Design the strap that holds an exoskeleton shell to the wrist. The wearer opens and closes it with one hand, on the little-finger side, and it must not get lost when open.

In the plane across the wrist, from its centre, Y points to the thumb and Z out of the back. The shell's outside is 78 mm wide there and crowns at Z 32. The palm side is open, with skin down to Z -19. The shell has one slot, 17.5 mm long and 3 mm wide, through its little-finger wall at Y -37, Z -3. That wall is 4 mm thick and ends at Z -12. Two laces cross the back of the shell and must run over the strap. If it alone holds the shell down, it takes 25 N. Fifty a year.

Hook-and-loop tape closes with one hand at any girth. It is 16 mm wide, which leaves 1.5 mm in the slot's length, and 1.5 mm thick, half of the slot's width. It is cut to length by laser, and the beam seals the ends against fraying.

One end goes through the slot, round the bar of wall below it and back up the outside, where it is sewn to the strap. That loop keeps the strap on the shell.

From there the tape runs over the back, under the laces, down the thumb's side and across the palm side of the wrist. It ends on its own outer face on the little-finger side. The overlap is some 20 mm, so 25 N shears it with 25 / (16 x 20) = 0.08 MPa.

CAD program (OpenSCAD, mm):

```openscad
// Wrist strap.

$fn = 360;

STRAP_T = 1.5;
STRAP_W = 16;
// the tape's middle, corner by corner with radii
// sewn to a loop round the bar under its slot; it stays under the laces, and opens on the little finger's side
STRAP_PATH = [
    [-33, 18.6, 0], [-40.1, 8.5, 27], [-40.1, -3.5, 2.5], [-34.2, -3, 2.5], [-31.5, -10.6, 2.5],
    [-37.3, -13.3, 2.5], [-41.7, -2.5, 10], [-41.7, 9, 28.6], [-32.5, 22.1, 15], [-16, 31.5, 32],
    [1, 34.3, 40], [22, 29.3, 40], [38, 15.3, 30], [43.5, -1, 22], [39.5, -14.5, 4],
    [0, -20.3, 40], [-38.3, -15, 4.5], [-43.3, -2.8, 11.6], [-43.3, 4.5, 30], [-42.4, 9, 0],
];

function xy(corner) = [corner[0], corner[1]];
function heading(a, b) = atan2(b[1] - a[1], b[0] - a[0]);
function along(angle) = [cos(angle), sin(angle)];
function leftward(angle) = [-sin(angle), cos(angle)];

// The angle that the tape turns from one heading to the next, left positive.
function turn_between(a, b) = (b - a + 540) % 360 - 180;

// The arc round one corner, on the face that lies so far to the left of the tape's middle.
function bend(before, corner, after, left) =
    let (
        first = heading(before, corner),
        turn = turn_between(first, heading(corner, after)),
        radius = corner[2],
        side = sign(turn),
        start = xy(corner) - radius * tan(abs(turn) / 2) * along(first),
        centre = start + side * radius * leftward(first),
        steps = max(1, ceil(abs(turn) / 360 * $fn))
    )
    [for (i = [0 : steps]) centre + (left - side * radius) * leftward(first + turn * i / steps)];

// One face of the tape, from end to end.
function face(path, left) =
    let (last = len(path) - 1)
    [
        xy(path[0]) + left * leftward(heading(path[0], path[1])),
        for (i = [1 : last - 1]) each bend(path[i - 1], path[i], path[i + 1], left),
        xy(path[last]) + left * leftward(heading(path[last - 1], path[last])),
    ];

function reversed(points) = [for (i = [len(points) - 1 : -1 : 0]) points[i]];

// Straights and bends along a path, between two faces that lie so far to its left.
module band(path, faces, width) {
    rotate([90, 0, 90])
        linear_extrude(height = width, center = true)
            polygon(concat(face(path, faces[0]), reversed(face(path, faces[1]))));
}

band(STRAP_PATH, [STRAP_T / 2, -STRAP_T / 2], STRAP_W);
```
